We need the outer shell of a wall-mounted car charger. It backs the sealed box, roofs it against rain and holds the front plate's top edge. Sizes are in mm: x from the centre line, y up from the lower edge, z from the wall.

- **Box:** 1.5 mm steel, with a flat back 260 wide from y = 0 to 297. Cable grommets stand 1.5 out of this back: 38 across at (33, 245), 21 across at (16, 31) and (67, 31).
- **Front plate:** 300 wide, y = 0 to 274, its back at z = 108. Two tongues behind it, 60 wide at x = ±80, rise to y = 283 and must be held from in front at z = 108.
- **Wall screws:** 6.3 mm, at (±103, 247) and (±40, 40), with 1 mm of drilling error. They carry up to 12 kg.

Stay within 330 x 330, and 125 off the wall. It hangs outdoors at -25 to 40 °C. We build 4,000 a year.

Back, roof and top strip are one sheet with two bends, so the roof has no seam for rain to enter. I use 1.5 mm DX51D, laser cut and bent. It can be spot welded to the steel box, and the powder coat follows the welding.

The strip runs from y = 275 to 300 with its back at z = 108. The tongues reach 8 mm behind it, and the plate's edge stays 1 mm clear. The 300 mm width matches the plate. The roof's bend begins at y = 297, just where the box ends, so the box's back lies flat.

The sheet is as thick as the grommets stand out, so they do not hold the hood off the wall. Two 24 mm holes clear the small ones. A 160 x 198 mm window clears the large one and saves 160 × 198 × 1.5 mm³ × 7.85 g/cm³ = 0.37 kg.

The 9 mm wall holes give the screws 1.35 mm of play each way. Open edges are broken by 0.3 mm, because powder runs thin on sharp ones.

The part in OpenSCAD (millimetres):

```openscad
// Hood. Back, roof and top strip in one sheet.

$fn = 96;

SIZE = 300;
DEPTH = 110;
STRIP = 25;
STEEL = 1.5;
ALU = 2;
BRUSHED = 0.3;  // the hood's open edges are broken so far after cutting
WALL_HOLE = 9;
WALL_SCREWS = [[-103, 247], [103, 247], [-40, 40], [40, 40]];
HOOD_WINDOW = [160, 198, 169];  // wide, high, middle; both are room for grommets
HOOD_HOLE = 24;
CLAMPS_AT = [16, 31];
ETHERNET_AT = [67, 31];
PLATE_Z = DEPTH - ALU;

CORNER = 1;
WINDOW_CORNER = 10;
BEND = 2 * STEEL;  // outer radius; the inner one is STEEL
eps = 0.01;

// Flat sheet from its rounded, brushed front edge to the bend.
module flat(front) {
    hull()
        for (x = [-1, 1] * (SIZE / 2 - CORNER), y = [front + CORNER, SIZE - BEND - CORNER])
            translate([x, y, 0]) {
                cylinder(h = STEEL, r = CORNER - BRUSHED);
                translate([0, 0, BRUSHED])
                    cylinder(h = STEEL - 2 * BRUSHED, r = CORNER);
            }
}

// Block along x, rounded about the axes of both bends.
module block(front, x, h, r1, r2) {
    hull()
        for (y = [front, SIZE - BEND], z = [BEND, PLATE_Z + STEEL - BEND])
            translate([x, y, z])
                rotate([0, 90, 0])
                    cylinder(h = h, r1 = r1, r2 = r2);
}

// Roof with both bends, brushed along its sides.
module roof() {
    difference() {
        hull() {
            block(SIZE - STRIP / 2, -SIZE / 2, SIZE, BEND - BRUSHED, BEND - BRUSHED);
            block(SIZE - STRIP / 2, -SIZE / 2 + BRUSHED, SIZE - 2 * BRUSHED, BEND, BEND);
        }
        block(SIZE - STRIP, -SIZE / 2 - eps, SIZE + 2 * eps, STEEL, STEEL);
        for (side = [0, 1])
            mirror([side, 0, 0])
                block(SIZE - STRIP, SIZE / 2 - BRUSHED, BRUSHED + eps, STEEL, STEEL + BRUSHED + eps);
    }
}

// Cutter for an opening with brushed edges, rounded by r about its corners.
module opening(corners, r) {
    wide = r + BRUSHED + eps;
    for (layer = [
        [-eps, STEEL + 2 * eps, r, r],
        [-eps, BRUSHED + eps, wide, r],
        [STEEL - BRUSHED, BRUSHED + eps, r, wide]
    ])
        hull()
            for (p = corners)
                translate([p[0], p[1], layer[0]])
                    cylinder(h = layer[1], r1 = layer[2], r2 = layer[3]);
}

// Through holes in the back.
module holes(d, places) {
    for (p = places)
        translate([p[0], p[1], -eps])
            cylinder(h = STEEL + 2 * eps, d = d);
}

difference() {
    union() {
        flat(0);
        roof();
        translate([0, 0, PLATE_Z])
            flat(SIZE - STRIP);
    }
    opening([
        for (x = [-1, 1], y = [-1, 1]) [
            x * (HOOD_WINDOW[0] / 2 - WINDOW_CORNER),
            HOOD_WINDOW[2] + y * (HOOD_WINDOW[1] / 2 - WINDOW_CORNER)
        ]
    ], WINDOW_CORNER);
    for (p = [CLAMPS_AT, ETHERNET_AT])
        opening([p], HOOD_HOLE / 2);
    holes(WALL_HOLE, WALL_SCREWS);
}
```
